- Joins a landing leg to a skid on a 25 kg spraying drone that hirers land hard.
- Datum: the point where leg axis and skid axis cross.
- Skid: round tube, 18 mm, running level. It is drilled for an M5 screw that comes up through it, square to the skid, and ends 16 mm above its axis.
- Leg: tube 18 × 1.2 mm, leaning 2.9° from square towards the skid's middle. Its end is cut square 17 mm up its axis, and it is cross-drilled 4.5 mm, 28 mm up, in the plane of leg and skid.
- Grip tape on the skid begins 12 mm outboard.
- Load: 210 N down the leg.
- A bent skid must be replaceable on its own.
- 800 a year; wet grass and pesticide.

Two round tubes meet at nearly a right angle, and the skid must come off again, so welding is out. I turn a 22 mm round body from 6061-T6 and mill its seat.

- **Leg socket:** 18.1 mm bore, 20 mm deep. The tube's end stands on the floor of the bore, so the landing load goes straight down: 210 N on 63 mm² is 3.3 MPa. The cross bolt through a 4.5 mm hole only keeps the leg in.
- **Skid seat:** an 18 mm saddle, cut at 2.9° so that the skid lies level. Its lips reach down to 3 mm above the skid's axis and stop the skid from swivelling under the leg.
- **Thread:** 8 mm of solid metal between the two takes the M5 screw over 7 mm.

The body's radius of 11 mm stays 1 mm clear of the grip tape.

The model, in FreeCAD:

```python
"""Foot."""

import math

import FreeCAD as App
import Part
from FreeCAD import Vector

CLEAR = {3: 3.4, 4: 4.5, 5: 5.5}
LEAD_IN = 0.5
LEG_D = 18
LEG_LEAN = 14
HOOP_TILT = 3
FOOT_D, FOOT_FROM, FOOT_FLOOR, FOOT_TOP, FOOT_BOLT, FOOT_BORE = 22, 3, 17, 37, 28, 18.1


def sin(degrees):
    return math.sin(math.radians(degrees))


def cos(degrees):
    return math.cos(math.radians(degrees))


SPLAY = math.degrees(math.asin(cos(LEG_LEAN) * sin(HOOP_TILT)))  # a leg against the square to its skid
X = Vector(1, 0, 0)
Z = Vector(0, 0, 1)


def rod(at, direction, d, length):
    return Part.makeCylinder(d / 2, length, at, direction)


def hole(shape, at, direction, d, depth, lead_in=0):
    shape = shape.cut(rod(at, direction, d, depth))
    if lead_in:
        shape = shape.cut(Part.makeCone(d / 2 + lead_in, d / 2, lead_in, at, direction))
    return shape


SPLAYED = Vector(cos(SPLAY), 0, -sin(SPLAY))  # along the skid, outboard

foot = rod(Vector(0, 0, FOOT_FROM), Z, FOOT_D, FOOT_TOP - FOOT_FROM)
top_edge = max(foot.Edges, key=lambda e: e.CenterOfMass.z)
foot = foot.makeChamfer(LEAD_IN, [top_edge])
foot = hole(foot, Vector(0, 0, FOOT_TOP), Z * -1, FOOT_BORE, FOOT_TOP - FOOT_FLOOR, LEAD_IN)
foot = hole(foot, Vector(0, 0, 0), Vector(sin(SPLAY), 0, cos(SPLAY)), 5, FOOT_FLOOR + 1)
foot = hole(foot, SPLAYED * -FOOT_D, SPLAYED, LEG_D, 2 * FOOT_D)
foot = hole(foot, Vector(-FOOT_D, 0, FOOT_BOLT), X, CLEAR[4], 2 * FOOT_D)

result = foot
Part.show(result)
```
